- Lets a screw terminal clamp a fork busbar, alone or together with a wire.
- Datum: screw axis at the top face of the terminal's fixed brass jaw, mm. The jaw is 8 wide and ends 6 ahead of the axis. This part is soldered to it.
- M5 screw, 14 long under a head of diameter 9.5. With a wire alone, its tip must reach the jaw. With a fork, the tip must stay off it.
- Fork: 12 wide, 6 slot, 1.5 to 2 thick, clamped with 3.5 kN. The head's underside can rise to 15.35.
- A wire cage, 8 front to back and 11.7 across, rises on the axis until its roof is at 11.45. It must pass freely.
- Shaft round it: 12.2 across at the top.
- Carries a 40 kA surge, 8/20 µs.
- 300,000 a year.

The screw sets the height. A top face below 14 mm lets the tip reach the jaw with a wire alone. Above 12.5 mm, even a 1.5 mm fork keeps the tip off. I put it at 13.25 mm, with 0.75 mm in hand both ways. A 2 mm fork still passes under the head by 0.1 mm.

That makes a saddle: two legs on the jaw, 9 mm apart, with the 8 mm cage rising between them to 0.3 mm under the roof. With an inside radius of 1.2 mm the cage's edges would clear the bends by only 0.06 mm, and the screw's 0.25 mm of play in the hole would let them strike. So the inside radius is 0.5 mm, which leaves 0.18 mm even with that play.

The 9.5 mm head just spans the gap, and the roof's flat runs out to 4 mm from the axis, so the fork is pressed down as far out as the head reaches beside the 6 mm slot, 3.7 mm from the axis. Half of the 3.5 kN there, 1.55 mm from the middle of a leg, makes 2.7 N·m. If the roof beside the hole and the bends share this fully, they need a yield strength of 280 MPa. But that puts the whole force at the head's rim. Spread evenly under the head, it acts on average 1.4 mm from the axis and makes 6.7 N·m, which shared in the same way needs 680 MPa. Half-hard brass C260 has about 350 MPa, so a brass roof could take a set, and a sag of 0.75 mm puts the tip on the jaw and leaves a 1.5 mm fork loose. I chose beryllium copper C17200, which has at least 960 MPa once hardened, 1.4 times the larger need. The roof still bends under a fork, which needs a test. On the 8 mm jaw the legs bear on 24 mm², at 146 MPa.

It is bent across the grain from soft C17200, 1.5 mm thick and 11.5 mm wide, then hardened for 3 hours at 315 °C, and tinned only after that, as the tin would melt. The alloy conducts nearly as well as brass, but costs several times as much. The 5.5 mm hole leaves 9 mm² for the surge. Its edge is only 1.25 mm from the bends, so it is drilled after bending, or it would pull oval. That is done before hardening, and wet, because beryllium dust harms the lungs.

The model, in FreeCAD:

```python
"""Busbar tag. A saddle on the jaw, over the cage's roof. With a wire alone the screw's tip stands on the jaw. A fork busbar on this
saddle holds the tip off, so that the head clamps the fork with the force that draws the cage up to the wire."""

import FreeCAD as App
import Part
from FreeCAD import Vector

SLIP = 0.25
STRIP_T = 1.5
CAGE_T = 1.5
CAGE_GAP = 0.3
MOUTH_H = 8.2
MOUTH_Z = 16.4
TOOTH_H = 0.3
TAG_W = 11.5
TAG_HOLE = 5.5
TAG_SPAN = 9
TAG_R = 0.5  # inside the bends, small enough for the cage's edges to pass
JAW_Z = MOUTH_Z + MOUTH_H + STRIP_T
CAGE_Z = MOUTH_Z - TOOTH_H - CAGE_T
CAGE_H = JAW_Z + SLIP + 2 * CAGE_T - CAGE_Z
TAG_Z = CAGE_Z + CAGE_H + MOUTH_H + CAGE_GAP + STRIP_T


def rounded_block(width, span, height, radius):
    """A block on the XY plane, with its front and back top edges rounded."""
    block = Part.makeBox(width, span, height, Vector(-width / 2, -span / 2, 0))
    edges = [
        e for e in block.Edges
        if abs(e.CenterOfMass.z - height) < 1e-6 and abs(abs(e.CenterOfMass.y) - span / 2) < 1e-6
    ]
    return block.makeFillet(radius, edges)


height = TAG_Z - JAW_Z
outer = rounded_block(TAG_W, TAG_SPAN + 2 * STRIP_T, height, TAG_R + STRIP_T)
inner = rounded_block(TAG_W, TAG_SPAN, height - STRIP_T, TAG_R)
hole = Part.makeCylinder(TAG_HOLE / 2, height + 2, Vector(0, 0, -1))

result = outer.cut(inner).cut(hole).removeSplitter()
Part.show(result)
```
